Holds one or two motor-driver boards upright in a fan's draught and takes away their heat, 2 W a board, in air up to 40 °C. Three go into each controller, 1500 a year.

Datum: on the case panel's inner face, midway between the bracket's two screws; x across, y into the case, z up, in mm.
- Panel: M4 screws from outside at z ±29.5. The next bracket is 33.3 away.
- Boards: 46 deep, 58 high, centred at y 34.5, z −8, parallel to the yz plane, with 5 between board and bracket.
- M3 fixings on the −x face, as (y, z): (15.5, −25), (15.5, 5), (53.5, −33), (53.5, −3). On the +x face the two y values swap.
- A heat pad, 26 x 18, bears at y 34.5, z −6.
- A plug at each board's top edge is pulled by hand.
- A signal cable is tied below, at y 26.

Heat has to spread from a small pad over the whole bracket and into the panel, so this is 3 mm 5052-H32, left bare. With two boards, 4 W over the 31 mm from the pads' middle to the foot costs about 6 K.

It is an L, laser-cut, bent once at an inside radius of 4 mm and tumbled. The foot is 25 mm wide, with two 5.4 mm holes for clinch nuts. The web is 84 mm high and reaches 60 mm into the case.

Eight 4.2 mm holes take clinched standoffs for either face. The two sets are 8 mm apart in height, so standoffs from both sides never want the same hole, and one bracket serves all places.

Above z 12 the web is cut back to y 16. The boards' top 9 mm then stand free, with room for fingers at the plug. An 8 x 3 mm slot near the lower edge takes the cable tie.

CAD program (CadQuery, mm):

```python
"""Driver bracket."""

import cadquery as cq

M3_CLINCH = 4.2
M4_CLINCH = 5.4
BAY_ROWS = 59
BRACKET_T, BRACKET_R, BRACKET_L, BRACKET_D, FOOT_TOE, FOOT_HEEL = 3, 4, 84, 60, 9, 16
NOTCH_Y, NOTCH_Z, NOTCH_R = 16, 12, 4  # the web is cut down, for fingers at the plug and for the draught
TIE_L, TIE_W, TIE_Y, TIE_EDGE = 8, 3, 26, 5  # a slot for a cable tie
DRIVER_Y = 34.5
DRIVER_Z = -8
DRIVER_HOLES = [(19 * k, y + 4 * k) for k in (-1, 1) for y in (-21, 9)]  # staggered, so that two boards go back to back

web = FOOT_HEEL - BRACKET_T
bracket = (
    cq.Workplane("XY")
    .polyline([
        (-FOOT_TOE, 0),
        (FOOT_HEEL, 0),
        (FOOT_HEEL, BRACKET_D),
        (web, BRACKET_D),
        (web, BRACKET_T),
        (-FOOT_TOE, BRACKET_T),
    ])
    .close()
    .extrude(BRACKET_L / 2, both=True)
)
bracket = bracket.edges(cq.selectors.NearestToPointSelector((web, BRACKET_T, 0))).fillet(BRACKET_R)
bracket = bracket.edges("|Z and >X and <Y").fillet(BRACKET_R + BRACKET_T)

foot_holes = cq.Workplane("XZ").rarray(1, BAY_ROWS, 1, 2).circle(M4_CLINCH / 2).extrude(-BRACKET_T)

web_face = cq.Workplane("YZ", origin=(FOOT_HEEL, 0, 0))
driver_holes = (
    web_face
    .pushPoints([(DRIVER_Y + k * x, DRIVER_Z + y) for x, y in DRIVER_HOLES for k in (-1, 1)])  # a set for each face
    .circle(M3_CLINCH / 2)
    .extrude(-BRACKET_T)
)
tie_slot = web_face.center(TIE_Y, TIE_EDGE - BRACKET_L / 2).slot2D(TIE_L, TIE_W).extrude(-BRACKET_T)
notch = (
    cq.Workplane("YZ", origin=(FOOT_HEEL, NOTCH_Y, NOTCH_Z))
    .rect(BRACKET_D, BRACKET_L, centered=False)
    .extrude(-BRACKET_T)
    .edges("|X")
    .fillet(NOTCH_R)
)

result = bracket.cut(foot_holes).cut(driver_holes).cut(tie_slot).cut(notch)
```
